- Holds a camera on the tilt motor of a drone's stabilised mount.
- Datum: y is the tilt axis; z = 0 on the axis, up when the camera looks down.
- Tilt motor: turning face at y = -36, 28 mm across, four M2 threads 4 mm deep on an 18 mm circle at 45 degrees. Leads come through its hollow shaft.
- Camera: flat side at y = -31, flat top at z = 25. Two M3 threads in the top at x = 0, y = -16 and 20. Mass 170 g, centred at y = 11.
- Whatever turns must stay within 40 mm of the tilt axis.
- Worst jolt: 13 g downwards, 22 N.
- Used outdoors, 40 a year.

Motor and camera leave just 5 mm between them, and the camera's threads are on top. So the cradle is an angle: a 5 mm side plate on the motor and a 3 mm flange over the camera.

Screw heads would foul the camera's side. A pocket 23 mm across and 2 mm deep sinks them flush, and leaves 3 mm under the heads. An 8 mm hole passes the leads.

The flange is 28 mm wide, as wide as the motor, and runs 7 mm past the far screw. In the jolt its root carries 22 N x 42 mm over 42 mm³, about 22 MPa. That is roughly half of what printed PA12 bears.

Its farthest corner is 31 mm from the axis, so it swings freely. At forty a year, printing needs no tool.

The model, in OpenSCAD:

```openscad
// Camera cradle. An angle from the tilt motor over the camera's back

$fn = 96;

M2_CLEAR = 2.4;
M3_CLEAR = 3.4;
GIMBAL_WAY = 8;
AXIS_D = 28;
AXIS_PCD = 18;
YOKE_T = 5;
CAMERA_H = 50;
CAMERA_Y = [-31, 2, 46];
CAMERA_WALL = 3;
CAMERA_SCREWS = [[0, -16], [0, 20]];
eps = 0.01;

function polar(r, angle) = [r * cos(angle), r * sin(angle)];

function circle_of(r, count, start = 0) =
    [for (k = [0 : count - 1]) polar(r, start + 360 / count * k)];

AXIS_SCREWS = circle_of(AXIS_PCD / 2, 4, 45);

// Round holes, as a 2D profile.
module holes(points, d) {
    for (p = points)
        translate(p)
            circle(d = d);
}

module motor_pad_holes() {
    circle(d = GIMBAL_WAY);
    holes(AXIS_SCREWS, M2_CLEAR);
}

y0 = CAMERA_Y[0];

module side() {
    difference() {
        translate([0, y0, 0])
            rotate([90, 0, 0])
                linear_extrude(YOKE_T)
                    difference() {
                        union() {
                            circle(d = AXIS_D);
                            translate([-AXIS_D / 2, 0])
                                square([AXIS_D, CAMERA_H / 2 + CAMERA_WALL]);
                        }
                        motor_pad_holes();
                    }
        // the screw heads lie in it
        translate([0, y0 + eps, 0])
            rotate([90, 0, 0])
                cylinder(r = AXIS_D / 2 - 2.5, h = YOKE_T - CAMERA_WALL + eps);
    }
}

module back() {
    translate([0, 0, CAMERA_H / 2])
        linear_extrude(CAMERA_WALL)
            difference() {
                translate([-AXIS_D / 2, y0 - 1])
                    square([AXIS_D, CAMERA_SCREWS[1][1] - y0 + 8]);
                holes(CAMERA_SCREWS, M3_CLEAR);
            }
}

module cradle() {
    union() {
        side();
        back();
    }
}

cradle();
```
